A drone's arm folds at a split across its round barrel. This part locks the joint for flight and is worked by a bare or gloved hand.

Datum: the split, at x = 0; plus x runs outward.

- The barrel is 47.5 mm in diameter on both sides of the split.
- Inner half: a shoulder at x = -27, and behind it a 42 mm cylinder. Screw heads stand on that cylinder from x = -80 inward.
- Outer half: a male thread M50 x 2 from x = 5.5 to 23.
- Locked, the part pulls the two halves together. Unlocked, it slides 46 mm inward and stays on the arm.
- An O-ring, 41 x 1.5 mm, on the 42 mm cylinder gives drag, so that it can't wander.
- Load: 53 N m of bending at the split. Hand torque is about 5 N m.
- Dust, spray and rinsing. 1,200 a year.

I make it a union nut. An inward lip bears on the inner half's shoulder while the other end screws on to the outer half, so turning it draws the split shut. It is turned from 6061-T6 tube, with thread, land and lip cut in one chucking to keep them true to each other.

The land's bore is 47.6 mm, 0.1 over the barrel, so the sleeve also bridges the joint in bending. The thread is 12 mm long, six turns, behind a 4 mm relief for the tool. At that relief the section is about 325 mm2 under the flutes. Carrying all 53 N m, it sees about 13 MPa.

The lip's bore is 42.3 mm. Its groove, 44.6 mm in diameter, squeezes the O-ring by 0.2 mm. The length of 54 mm brings the lip's end to the screw heads after 46 mm of travel, and they stop it.

Ten flutes, 1.2 mm deep, give wet gloves a grip on the 55 mm outside.

The model, in build123d:

```python
"""Lock sleeve."""

import math
from build123d import *

SOCKET_D = 42
BARREL_D = 47.5
SHOULDER_X = -27
LOCK_D = 50
SLEEVE_D = 55
SLEEVE_END = -34
SLEEVE_TO = 20
SLEEVE_PLAY = 0.1
RING_X = -30.5
RING_GROOVE = (44.6, 2)
FLUTES, FLUTE_D, FLUTE_DEPTH, FLUTE_TO = 10, 12.7, 1.2, 11
SLEEVE_BORE, SLEEVE_LIP, LAND_TO, RELIEF_W, RELIEF_D = BARREL_D + SLEEVE_PLAY, SOCKET_D + 0.3, 4, 4, LOCK_D + 0.4
NUT_FROM = LAND_TO + RELIEF_W
SLEEVE_OUTSIDE = [(25, SLEEVE_END), (SLEEVE_D / 2, SLEEVE_END + 10), (SLEEVE_D / 2, SLEEVE_TO - 1), (SLEEVE_D / 2 - 1, SLEEVE_TO)]
SLEEVE_LAND = [(SLEEVE_BORE / 2, LAND_TO), (SLEEVE_BORE / 2, SHOULDER_X), (SLEEVE_LIP / 2 + 0.5, SHOULDER_X), (SLEEVE_LIP / 2, SHOULDER_X - 0.5), (SLEEVE_LIP / 2, SLEEVE_END)]
DOWN = (Align.CENTER, Align.CENTER, Align.MAX)
CUT = Mode.SUBTRACT


def polar(angle, along, across=0):
    a = math.radians(angle)
    return along * math.cos(a) - across * math.sin(a), along * math.sin(a) + across * math.cos(a)


def facing(point, way):
    """A place whose z axis points that way."""
    return Location(Plane(point, z_dir=way))


def lathe(profile, axis=Axis.Z, mode=Mode.ADD):
    """Revolves a profile of (radius, place along the axis)."""
    plane = Plane((0, 0, 0), x_dir=(0, 1, 0), z_dir=(0, 0, -1)) if axis == Axis.X else Plane.XZ
    with BuildSketch(plane) as half:
        Polygon(*profile, align=None)
    revolve(half.sketch, axis, mode=mode)


def drill(places, d, depth):
    """Holes that run against each place's z axis."""
    with Locations(*places):
        Cylinder(d / 2, depth, align=DOWN, mode=CUT)


FLUTE_CENTRES = [polar(360 * k / FLUTES, (SLEEVE_D + FLUTE_D) / 2 - FLUTE_DEPTH) for k in range(FLUTES)]

with BuildPart() as sleeve:
    lathe([*SLEEVE_OUTSIDE, (LOCK_D / 2, SLEEVE_TO), (LOCK_D / 2, NUT_FROM), (RELIEF_D / 2, NUT_FROM), (RELIEF_D / 2, LAND_TO), *SLEEVE_LAND], Axis.X)
    drill([facing((RING_X + RING_GROOVE[1] / 2, 0, 0), (1, 0, 0))], *RING_GROOVE)
    drill([facing((SLEEVE_END, y, z), (-1, 0, 0)) for y, z in FLUTE_CENTRES], FLUTE_D, FLUTE_TO - SLEEVE_END)

result = sleeve.part
```
